The arm of a desk lamp has a shoulder piece at one end and a head joint at the other, with their pivots parallel and 131 mm apart. Design the member between them. Measured from the shoulder pivot, the shoulder's socket runs from 11 to 23.5 mm and the head joint's from 79 to 117 mm. Both are bored 9.63 mm at the mouth, and each ends in a floor sloped 30° from square, the two slopes mirrored. Two 1 mm wires must pass through. A load of about 4 N acts across the arm at the head pivot, where this member may add 0.2 mm of sag at most. A linkage beside it also presses it lengthwise with 34 N, 17.4 mm to one side of its axis. Yearly need: 10.

Wires inside and a tight sag limit call for a tube. I take 3/8 inch (9.53 mm) 6061-T6 with a 0.9 mm wall, which leaves 0.1 mm in the sockets for adhesive and a 7.7 mm passage.

From the shoulder socket's mouth to the head pivot is 107.5 mm. The sag is 4 x 107.5³ / (3 x 69,000 x 229) = 0.10 mm. A 6.35 mm tube with the same wall would give 0.41 mm and miss the limit. The thrust to one side adds 34 x 17.4 = 590 N mm to the 430 N mm of the cross load, so the bending stress is at most 1,020 / 48 = 21 MPa.

Both ends are sawn at 30° to match the sloped floors, in one clamping so that the slopes agree. Seated on them, the tube sets the two pivots parallel without a jig. It is 106 mm long on its centreline and 111.5 mm on its long side.

The part in CadQuery (millimetres):

```python
"""Arm tube, along z. Its centreline starts at z = 0, which lies 11 mm from the shoulder pivot; its long side faces +x."""

from math import radians, tan
import cadquery as cq

MITRE = 30  # a bonded tube or rod ends at this angle and seats on a slope, which clocks it
ARM_D, ARM_WALL, ARM_FROM, ARM_TO = 9.525, 0.9, 11, 117  # 3/8 inch tube; its ends lie inside the shoulder piece and the head joint

outside = ARM_D
bore = ARM_D - 2 * ARM_WALL
length = ARM_TO - ARM_FROM

rise = outside * tan(radians(MITRE))
mitred = (
    cq.Workplane("XZ")
    .polyline([(-outside, rise), (outside, -rise), (outside, length + rise), (-outside, length - rise)])
    .close()
    .extrude(outside, both=True)
)

result = (
    cq.Workplane("XY", origin=(0, 0, -outside))
    .circle(outside / 2)
    .circle(bore / 2)
    .extrude(length + 2 * outside)
    .intersect(mitred)
)
```
